The last gear in the drive of a stair-climbing wheelchair meshes with a 20-tooth gear of module 2, 18 mm wide and 39 mm away, and passes up to 64 N m at 32 rpm to a 12 mm shaft with a 4 mm key 45 mm long; the shaft is pushed through after the gearbox is closed. From the gear's left face, two 6804 bearings (20 x 32 x 7 mm) sit at -8.5 to -1.5 mm and at 19 to 26 mm, and a 20 mm lip seal at 28 to 32 mm. A belt pulley at -16 mm and a collar at 35 mm bear on its ends and so hold the shaft endways; the yearly number is 1,000.

A centre distance of 39 mm with 20 teeth on the other gear leaves 19 teeth here. At the pitch radius of 19 mm, 64 N m makes 3.4 kN on the teeth, or roughly 300 MPa at their roots. Mild steel would yield, so the gear is 42CrMo4, turned and hobbed. That alone would leave the flanks too soft: at the peak they press with 190 × 2.5 × √(3,370 / (18 × 38) × 39 / 20) = 1,470 MPa, about twice what tempered 42CrMo4 bears for long, and would pit. So the teeth are induction-hardened to at least 55 HRC before the journals are ground, and the designer of the 20-tooth gear is asked to harden its teeth to the same figure. Such flanks bear about 1,200 MPa for long; the peak is 1.2 times that, which they stand for some 3 million turns, or 3,000,000 / 32 / 60 = 1,600 hours at full peak, not for ever.

Gear and hub are one piece, with a 12 mm bore right through, so the shaft can slide in from outside. The hub runs from -16 to 35 mm, and its ends meet pulley and collar.

The journals are 20 mm, ground for bearings and seal. Shoulders of 23.5 mm touch only the bearings' inner rings and leave 0.3 mm of end float. The broached keyway leaves about 2 mm of wall in the hub. At peak torque the key presses with 64,000 / 6 / (41 × 1.8) = 145 MPa. A lead-in at the bore's mouth helps the shaft in.

The part in CadQuery (millimetres):

```python
"""Output gear, of 42CrMo4: its teeth are induction-hardened to at least 55 HRC before the journals are ground."""

import math
import cadquery as cq

TRACK_X = 175
BELT_W = 36
CORE = (38, 25, 2)
PLATE_T = 4
PLATE_IN = TRACK_X - CORE[0] / 2 - PLATE_T
SHAFT_D = 12
SHAFT_KEY = 4
KEY_ROOF = 7.8
MODULE = 2
BACKLASH = 0.15
GEAR_W = 18
OUT_TEETH = 19
COVER_T = 9.5
GASKET_T = 0.5
CAVITY = 20
LEAD_IN = 0.5
CASE_X = -PLATE_IN + COVER_T + GASKET_T
HUB_D = 20
HUB_END_X = -106


def polar(radius, angle):
    return radius * math.cos(math.radians(angle)), radius * math.sin(math.radians(angle))


def seat(d, start, end):
    """A bore with a lead-in."""
    return turned([(0, start), (d / 2 + LEAD_IN, start), (d / 2, start + LEAD_IN), (d / 2, end), (0, end)])


def keyway(width, roof):
    return cq.Workplane("XY").box(roof, width, 200, centered=(False, True, True))


def turned(profile):
    """A solid of revolution about z from its half section (radius, z)."""
    return cq.Workplane("XZ").polyline(profile).close().revolve(360, (0, 0, 0), (0, 1, 0))


HUB_FROM_X = BELT_W / 2 - TRACK_X
GEAR_X = CASE_X + 1  # the gears' left faces


def gear_outline(teeth):
    """Involute teeth of 20 degrees, one of them on the x axis."""
    pitch, pressure = MODULE * teeth / 2, math.radians(20)
    base, root, tip = pitch * math.cos(pressure), pitch - 1.25 * MODULE, pitch + MODULE

    def half(radius):
        roll = math.acos(base / max(radius, base))
        return math.degrees((math.pi * MODULE / 2 - BACKLASH) / (2 * pitch) + math.tan(pressure) - pressure - math.tan(roll) + roll)

    rim = [(root, half(base) + math.degrees(0.4 * MODULE / root)), (root + 0.2 * MODULE, half(base) + math.degrees(0.08 * MODULE / root)), (base, half(base)),
           (pitch, half(pitch)), (tip, half(tip))]
    tooth = [(r, -a) for r, a in rim] + [(tip, 0)] + rim[::-1] + [(root, 180 / teeth)]
    spots = [polar(r, a + 360 * k / teeth) for k in range(teeth) for r, a in tooth]
    outline = cq.Workplane("XY").moveTo(*spots[0])
    for k in range(0, len(spots), 2):
        outline = outline.threePointArc(spots[k + 1], spots[(k + 2) % len(spots)])
    return outline.close()


HUB_FROM, HUB_START, HUB_L, HUB_SHOULDER = HUB_FROM_X - GEAR_X, -GEAR_X - PLATE_IN + COVER_T, HUB_END_X - GEAR_X, 23.5
HUB_STOP = CAVITY - 1.3  # 0.3 of end float
OUTPUT_HUB = [(SHAFT_D / 2, HUB_FROM), (HUB_D / 2 - 0.5, HUB_FROM), (HUB_D / 2, HUB_FROM + 0.5), (HUB_D / 2, HUB_START), (HUB_SHOULDER / 2, HUB_START),
              (HUB_SHOULDER / 2, HUB_STOP), (HUB_D / 2, HUB_STOP), (HUB_D / 2, HUB_L - 2), (HUB_D / 2 - 0.8, HUB_L), (SHAFT_D / 2, HUB_L)]

result = (
    gear_outline(OUT_TEETH)
    .extrude(GEAR_W)
    .union(turned(OUTPUT_HUB))
    .cut(seat(SHAFT_D, HUB_FROM, HUB_L))
    .cut(keyway(SHAFT_KEY, KEY_ROOF))
)
```
